One shaft carries everything that turns in a servo motor: 5 N m peak, 6,000 rpm. Distances run rearward from the mounting face.

- User's coupling: plain end 11 k6, from -23 to 0, loaded with 370 N radial at its middle and 70 N axial.
- Front bearing: bore 12, from 7 to 17, fixed both ways on the shaft, in front by a DIN 471 circlip.
- Rotor core with a ring at each end: bores 15 H6, from 32 to 78, fitted from the rear. They have no key.
- Rear bearing: bore 12, from 106 to 114, pushed forward with 90 N.
- Shim and resolver rotor: bore 10, from 117.5 to 134.
- Spacer: bore 10, from 134 to 150.
- Brake hub: bore 10, from 150 to 164, 2 N m through a 3 x 3 x 10 key.
- A washer and M8 x 1 nut behind the hub clamp these rear parts together.
- The cover's inner end face is at 186.5.
- 2,000 a year.

Bending in front of the bearing settles the steel. At the circlip groove, 11.5 mm across, 370 N x 18.5 mm / 149 mm³ gives 46 MPa, and the groove's corners multiply that. Tempered 42CrMo4 has ample reserve.

Every seat must run true to the bearings, so the shaft is turned with stock and ground between centres.

A 17 mm collar from 17 to 32 mm does two jobs: its front stops the bearing and its rear stops the rotor. Behind it each seat is smaller than the one before, so each part slides on from the rear. The core's seat is 15.03 mm and grips by interference in place of a key. A 14.5 mm waist follows and ends in the rear bearing's shoulder.

The step from 12 to 9.98 mm at 117.5 takes the nut's clamping force. The keyway is 1.8 mm deep, and a relief of 6.5 mm diameter, from 162 to 164.5, lets the thread begin just behind the hub. The tail stops at 174.

The model, in FreeCAD:

```python
"""Shaft."""

import math
import FreeCAD as App
import Part
from FreeCAD import Vector

EDGE, LEAD_IN = 0.3, 0.5
SPIGOT_PLAY = 0.02
FRONT_BEARING, FRONT_BEARING_Z = (12, 32, 10, 18.4), 7  # 6201: bore, outside, width, inner ring
PLATE_Z = FRONT_BEARING_Z + FRONT_BEARING[2]
STACK_Z = 36
CORE_L = 38
CORE_BORE = 15
RING_L = 4
PRESS = 0.03  # core and rings, pressed on warm: 0.015 to 0.034 tight, and the core holds 98 N m at least
REAR_BEARING, REAR_BEARING_Z = (12, 28, 8, 17.1), 106  # 6001
RECESS_Z = 125
RESOLVER_Z = 118
RESOLVER_BORE = 10
RESOLVER_SHIM_T = 0.5
CARRIER_L = 14
BRAKE_Z = RECESS_Z + CARRIER_L
BRAKE_L = 28
BRAKE_FLANGE = 3
BRAKE_BORE = 10
BRAKE_HUB_L = 14
BRAKE_END_Z = BRAKE_Z + BRAKE_L
WASHER_Z = BRAKE_END_Z - BRAKE_FLANGE
BRAKE_HUB_Z = WASHER_Z - BRAKE_HUB_L
KEY_W = 3
KEY_L = 10
KEY_SHAFT = 1.8
KEY_Z = BRAKE_HUB_Z + LEAD_IN + KEY_L / 2
NUT_D = 8
NUT_PITCH = 1
SHAFT_END_D, SHAFT_END_L, SHAFT_CHAMFER = 11, 23, 0.5
CENTRE_D, CENTRE_ANGLE = 3, 60
COLLAR_D, WAIST_D = 17, 14.5
CLIP_SLOT = 1.1
CLIP_GROOVE = 11.5
TAIL_SEAT_D = RESOLVER_BORE - SPIGOT_PLAY
TAIL_Z, THREAD_RELIEF_D, THREAD_RELIEF_W = 174, 6.5, 2.5
THREAD_Z = WASHER_Z + LEAD_IN
SHAFT_STEPS = [  # diameter, and the station where it ends
    (SHAFT_END_D, 0),
    (FRONT_BEARING[0], PLATE_Z),
    (COLLAR_D, STACK_Z - RING_L),
    (CORE_BORE + PRESS, STACK_Z + CORE_L + RING_L + 1),
    (WAIST_D, REAR_BEARING_Z),
    (REAR_BEARING[0], RESOLVER_Z - RESOLVER_SHIM_T),
    (TAIL_SEAT_D, THREAD_Z - THREAD_RELIEF_W),
    (NUT_D, TAIL_Z)]
SHAFT_GROOVES = [  # diameter, first station, width
    (CLIP_GROOVE, FRONT_BEARING_Z - CLIP_SLOT, CLIP_SLOT),
    (THREAD_RELIEF_D, THREAD_Z - THREAD_RELIEF_W, THREAD_RELIEF_W)]


def half_section(*points):
    """The half section of a round piece, from (diameter, z) corners."""
    corners = [Vector(d / 2, 0, z) for d, z in points]
    return Part.Face(Part.makePolygon(corners + corners[:1]))


def shaft_outline():
    """The shaft's (diameter, z) corners from end to end, with a lead-in on each step."""
    points = [(SHAFT_END_D - 2 * SHAFT_CHAMFER, -SHAFT_END_L), (SHAFT_END_D, SHAFT_CHAMFER - SHAFT_END_L)]
    for (d, z), (after, _) in zip(SHAFT_STEPS, SHAFT_STEPS[1:]):
        lead = min(EDGE, abs(after - d) / 2)
        points += [(d, z), (after - 2 * lead, z), (after, z + lead)] if after > d else [(d, z - lead), (d - 2 * lead, z), (after, z)]
    points += [(NUT_D, TAIL_Z - 0.7 * NUT_PITCH), (NUT_D - 1.4 * NUT_PITCH, TAIL_Z)]
    return list(dict.fromkeys((round(d, 3), round(z, 3)) for d, z in points))


centre = CENTRE_D / 2 / math.tan(math.radians(CENTRE_ANGLE / 2))
origin, axis = Vector(0, 0, 0), Vector(0, 0, 1)
shaft = half_section((0, centre - SHAFT_END_L), (CENTRE_D, -SHAFT_END_L), *shaft_outline(), (CENTRE_D, TAIL_Z), (0, TAIL_Z - centre)).revolve(origin, axis, 360)
for d, z, width in SHAFT_GROOVES:
    groove = half_section((d, z), (COLLAR_D, z), (COLLAR_D, z + width), (d, z + width)).revolve(origin, axis, 360)
    shaft = shaft.cut(groove)

key_y = BRAKE_BORE / 2 - KEY_SHAFT
r = KEY_W / 2
low, high = KEY_Z - KEY_L / 2, KEY_Z + KEY_L / 2
a, b = Vector(r, key_y, low + r), Vector(r, key_y, high - r)
c, d = Vector(-r, key_y, high - r), Vector(-r, key_y, low + r)
keyway = Part.Wire([
    Part.LineSegment(a, b).toShape(),
    Part.Arc(b, Vector(0, key_y, high), c).toShape(),
    Part.LineSegment(c, d).toShape(),
    Part.Arc(d, Vector(0, key_y, low), a).toShape()])
shaft = shaft.cut(Part.Face(keyway).extrude(Vector(0, KEY_W, 0)))

result = shaft.removeSplitter()
Part.show(result)
```
